This lid closes the hub of a welding robot's lower arm and brings two cables in along the shoulder axis, about which the arm swings 170°. The hub has a 140 mm opening in a flat face about 195 mm across, with six M5 threads on a 154 mm circle, the first at 0°, and a gasket lies between. On the axis sits a split cable frame of 72 × 46 mm, which needs a 38 mm hole and two M5 threads 58 mm apart on its long axis. A grease hose comes from a fitting at (−15, 0), 64 mm below the face, and ends in a union with an M14 × 1.5 thread and a 19 mm collar. Dust and spatter must stay out; 300 a year.

The lid carries little more than the pull of a cable loop, so a flat disc does. It is laser-cut from 5 mm 6061-T6 and then tapped. The thickness comes from the threads: M5 gets a full diameter of engagement and M14 × 1.5 a little over three turns, with no nuts inside a closed hub.

A diameter of 168 mm leaves 7 mm from the screw centres to the edge and covers the gasket 14 mm beyond the opening.

The 38 mm hole is exactly central, so the cables enter on the swing axis and their loop outside keeps its shape. The frame's long side lies across the line to the grease fitting. That frees the space at (−38, 0) for the union, whose collar clears the frame by 5.5 mm.

CAD program (FreeCAD, mm):

```python
"""Shoulder lid."""

import math
import FreeCAD as App
import Part
from FreeCAD import Vector

CLEAR = {3: 3.4, 4: 4.5, 5: 5.5, 6: 6.6, 8: 9, 10: 11, 12: 13.5, 14: 15.5}
MIDDLE = (0, 0)


def polar(radius, angle, at=MIDDLE):
    return at[0] + radius * math.cos(math.radians(angle)), at[1] + radius * math.sin(math.radians(angle))


def ring(pcd, count, start=0, at=MIDDLE):
    return [polar(pcd / 2, start + 360 * k / count, at) for k in range(count)]


PORT_M = 14
ENTRY_HOLE = 38
ENTRY_PITCH = 29


def entry_screws(at=MIDDLE, turn=0):
    return ring(2 * ENTRY_PITCH, 2, turn, at)


ARM_LID_T = 5
HUB_MOUTH = 140
HUB_LID = 168
LID_PORT = (-38, 0)


def lid_screws():
    return ring((HUB_MOUTH + HUB_LID) / 2, 6)


def through(t, points, d):
    return [Part.makeCylinder(d / 2, t + 2, Vector(x, y, -1)) for x, y in points]


plate = Part.makeCylinder(HUB_LID / 2, ARM_LID_T)
openings = through(ARM_LID_T, lid_screws(), CLEAR[5]) + through(ARM_LID_T, [MIDDLE], ENTRY_HOLE)
drilled = through(ARM_LID_T, entry_screws(turn=90), 5) + through(ARM_LID_T, [LID_PORT], PORT_M)

result = plate.cut(Part.makeCompound(openings + drilled))
Part.show(result)
```
